Each arm of a spraying drone ends in a casting that sits between two 2 mm plates, 45 mm apart, and four of these parts tie casting and plates together. Starting from the lower plate, each one passes an 11.5 mm hole in a 3 mm plastic floor, then goes through the full 42 mm height of the casting, in a bore made to suit. An M5 screw enters from each end and reaches in by up to 12 mm. An arm's moment of 147 N m arrives as a couple between the plates, about 0.8 kN for each screw. The plastic must not be clamped. Production takes 9,600 a year.

The sleeve sets the distance between the plates, so its length is exactly theirs, 45 mm, and both ends are faced square. The screws then clamp metal on metal and the plastic floor stays free. At 10 mm diameter it has 2.5 mm of wall round the M5 thread and 0.75 mm of play all round in the floor. Threads 14 mm deep leave 2 mm beyond the longest screw; the 4.2 mm drillings go to 17 mm, and 11 mm stays solid between them. The foot has a small chamfer to lead it into the casting's bore, where it is bonded. At 9,600 a year this is bar work: 6061-T6 is turned, chamfered and parted off, then drilled and tapped from both ends.

The model, in OpenSCAD:

```openscad
// Root sleeve. Bonded into the arm root; its foot stands out through the floor, onto the belly plate.

$fn = 96;

FRAME_H = 45;
SLEEVE_OD = 10;
SLEEVE_TAP = 14;
TAP_ROOM = 3;
SPIGOT_LEAD = [[SLEEVE_OD - 1, 0], [SLEEVE_OD, 0.5]];
eps = 0.01;

// Revolves a profile of [diameter, z] about Z.
module turned(profile) {
    rotate_extrude()
        polygon([for (p = profile) [p[0] / 2, p[1]]]);
}

module tapped_hole(depth) {
    translate([0, 0, -eps]) {
        cylinder(d = 5, h = depth + eps);
        cylinder(d = 4.2, h = depth + TAP_ROOM + eps);
    }
}

// M5 in both ends of a post that stands on Z = 0.
module tapped_ends(length, depth) {
    tapped_hole(depth);
    translate([0, 0, length])
        mirror([0, 0, 1])
            tapped_hole(depth);
}

difference() {
    turned([[0, 0], each SPIGOT_LEAD, [SLEEVE_OD, FRAME_H], [0, FRAME_H]]);
    tapped_ends(FRAME_H, SLEEVE_TAP);
}
```
